A patient's hand grip swivels at the far end of a forearm frame, and this is the piece it swivels on.

Datum: the face toward the elbow, and the swivel's axis. Two 304 rods of 10 mm diameter come in from opposite sides, in line with each other and square to the axis, 9 mm behind the face. Each ends 5 mm short of the axis. They are to be joined to the boss for good.

A shoulder screw holds the grip's yoke. Its 8 mm shoulder seats on the face, with a 16 mm washer round it, and its M6 thread goes 11 mm in.

The grip takes 60 N about 91 mm in front of the face, so the boss sees 5.5 N m. The outer end is in reach of hands and is wiped with disinfectant. 300 needed yearly.

The rods are 304, so the boss is too, and they are welded in. It is turned from 20 mm bar: that gives the 16 mm washer a full face and leaves metal round the rods' ends.

From each side a blind 10.1 mm hole takes a rod, 5 mm deep. The hole locates the rod for welding, so the weld needn't do it. Its floor stays 5 mm from the axis. The M6 thread reaches 3 mm, so 2 mm of wall remains and the screw can't run into a rod's end.

The thread is blind, and goes in from the face. It is cut after welding, so heat and distortion don't spoil it. The screw fills only 11 of the 22 mm, so a thread right through would leave an 11 mm deep threaded hole open at the outer end, where it gathers dirt and disinfectant that a wipe can't reach. The hole is therefore drilled 5 mm in diameter and 16 mm deep, and tapped M6 for 13 mm. That takes the whole screw, and leaves over 4 mm of solid metal at the outer end, even at the drill's point.

The boss is 22 mm long, which leaves 8 mm of its length beyond the rods. The outer end has a 2 mm chamfer, since hands and sleeves brush past it.

The part in build123d (millimetres):

```python
"""Swivel boss."""

from build123d import *

LOOP_D = 10
SWIVEL_D, SWIVEL_L, SWIVEL_INSET = 20, 22, 9
SWIVEL_SEAT = 5
SWIVEL_TAP, SWIVEL_DRILL = 13, 16  # blind, so that the outer end stays closed
BOTTOM = (Align.CENTER, Align.CENTER, Align.MIN)
TO_Y = Rot(-90, 0, 0)
TO_NEAR = Rot(90, 0, 0)


def rims(part, diameter, *heights):
    """The circles of that diameter about z, at these heights."""
    return [e for e in part.edges().filter_by(GeomType.CIRCLE) if abs(2 * e.radius - diameter) < 1e-3 and any((e.arc_center - Vector(0, 0, z)).length < 1e-3
        for z in heights)]


with BuildPart() as boss:
    Cylinder(SWIVEL_D / 2, SWIVEL_L, align=BOTTOM)
    chamfer(rims(boss, SWIVEL_D, SWIVEL_L), 2)
    Cylinder(6 / 2, SWIVEL_TAP, align=BOTTOM, mode=Mode.SUBTRACT)  # M6
    Cylinder(5 / 2, SWIVEL_DRILL, align=BOTTOM, mode=Mode.SUBTRACT)
    with Locations(Pos(0, SWIVEL_SEAT, SWIVEL_INSET) * TO_Y, Pos(0, -SWIVEL_SEAT, SWIVEL_INSET) * TO_NEAR):
        Cylinder(LOOP_D / 2 + 0.05, SWIVEL_D, align=BOTTOM, mode=Mode.SUBTRACT)

result = boss.part
```
